- Holds a downward-looking camera out in front of a weeding rover, so that it sees the soil past the front rail.
- At the root: a horizontal 40 x 40 slot-8 bar, 1513 mm above the ground. Datum is that bar's front face, at its mid-height. Flat joining strips, 5 mm thick with M8 holes at a 40 mm pitch, can lie across the joint above and below.
- At the tip: the camera's upright mounting plate, with one 9 mm hole on the boom's axis and one 40 mm above it. Its back should stand 300 to 400 mm in front of the datum.
- Camera 0.22 kg, shaken by rough ground; the picture must not swing sideways.
- The camera's aim and place will be adjusted in the field.
- 3 a year.

The load is tiny: 0.22 kg at less than 0.4 m is under 1 N m. Stiffness and easy joining decide, and a 40 x 40 slot profile in 6063-T6 gives both. It lies flush with the bar, so flat strips above and below bridge the joint without spacers, each with two screws in the boom.

I saw it to 350 mm, the middle of the range asked for. Sliding the whole boom along the bar, or changing this one piece, moves the view.

Only the tip is machined. Its core is tapped M8, 24 mm deep, for the screw on the camera plate's axis. That screw alone would let the plate turn, but the slot on top takes a small corner bracket for the plate's upper hole. The root end stays as sawn, but it must be square and be pushed hard against the bar before the screws are tightened. Each strip has only one screw in the bar, and the two lie on one upright line, so the flat end helps their grip to keep the boom from swinging sideways.

The part in build123d (millimetres):

```python
"""Camera boom. It is drawn along z, which points forward on the rover: z = 0 is the root, on the bar's front face, and y is up."""

import math
from build123d import *

PROFILE = 40
HALF = PROFILE / 2
PROFILE_R = 3
SLOT, LIP, SLOT_DEEP, SLOT_WIDE, SLOT_FLOOR = 8.1, 4.5, 12.2, 20, 12
CORE = 6.8  # tapping size for M8
VOID, PROFILE_WALL = 5.5, 2
END_TAP = 24
SINK_D, SINK_DEEP = 18.5, 10  # a countersunk head passes the lips and bears on the profile's core
CLEAR = {3: 3.4, 4: 4.5, 5: 5.5, 6: 6.6, 8: 9, 10: 11, 14: 15.5}  # clearance holes
PIN_HOLE = 29
BOOM = 350
SPRING_PIN_D = 10  # nominal diameter: that of the drilled hole
SUB = Mode.SUBTRACT


def sin(angle):
    return math.sin(math.radians(angle))


def cos(angle):
    return math.cos(math.radians(angle))


def at(origin, z=(0, 0, 1), x=None):
    """A place, from its origin and the ways its z and x point."""
    return Plane(origin, x_dir=x, z_dir=z).location if x is not None else Plane(origin, z_dir=z).location


def t_slot_section(cells=1):
    floor, under = HALF - SLOT_DEEP, HALF - LIP
    side = [(SLOT / 2, HALF + 1), (SLOT / 2, under), (SLOT_WIDE / 2, under), (SLOT_WIDE / 2, floor + (SLOT_WIDE - SLOT_FLOOR) / 2), (SLOT_FLOOR / 2, floor)]
    with BuildSketch() as slot:
        Polygon(*side, *[(-x, y) for x, y in side[::-1]], align=None)
    reach = HALF * (cells - 1)
    with BuildSketch() as section:
        RectangleRounded(PROFILE, cells * PROFILE, PROFILE_R)
        with GridLocations(0, PROFILE, 1, cells):
            Circle(CORE / 2, mode=SUB)
            add(slot.sketch, rotation=90, mode=SUB)
            add(slot.sketch, rotation=-90, mode=SUB)
        with Locations(Pos(0, reach), Pos(0, -reach) * Rot(0, 0, 180)):
            add(slot.sketch, mode=SUB)
        corners = PROFILE - 2 * PROFILE_WALL - VOID
        with GridLocations(corners, corners + 2 * reach, 2, 2):
            Rectangle(VOID, VOID, mode=SUB)
        if cells == 2:
            waist = HALF - SLOT_WIDE / 2 - 2.5
            quarter = [(SLOT_FLOOR / 2, SLOT_DEEP), (SLOT_FLOOR / 2 + SLOT_DEEP - waist, waist), (HALF - 2.5, waist)]
            right = quarter + [(x, -y) for x, y in quarter[::-1]]
            Polygon(*right, *[(-x, y) for x, y in right[::-1]], align=None, mode=SUB)
    return section.sketch


length = BOOM
cells = 1
tapped = (BOOM,)
cross_holes = ()
mitres = (0, 0)
bolt_holes = ()
pins = ()

with BuildPart() as bar:
    extrude(t_slot_section(cells).moved(Pos(0, 0, -PROFILE)), length + 2 * PROFILE, dir=(0, 0, 1))
    split(bisect_by=Plane((0, 0, 0), z_dir=(-sin(mitres[0]), 0, cos(mitres[0]))))
    split(bisect_by=Plane((0, 0, length), z_dir=(sin(mitres[1]), 0, -cos(mitres[1]))))
    for end in tapped:
        with Locations(at((0, 0, end), (0, 0, 1 if end else -1), (1, 0, 0))), GridLocations(0, PROFILE, 1, cells):
            Hole(4, END_TAP)
    for y, z in cross_holes:
        with Locations(at((HALF, y, z), (1, 0, 0))):
            Hole(SINK_D / 2, SINK_DEEP)
        with Locations(at((HALF - SINK_DEEP, y, z), (1, 0, 0))):
            CounterSinkHole(CLEAR[8] / 2, SINK_D / 2, PROFILE, counter_sink_angle=90)
    for y, z in bolt_holes:
        with Locations(at((HALF, y, z), (1, 0, 0))):
            Hole(CLEAR[8] / 2, PROFILE)
    for seat in pins:
        with Locations(seat):
            Hole(SPRING_PIN_D / 2, PIN_HOLE)

result = bar.part
```
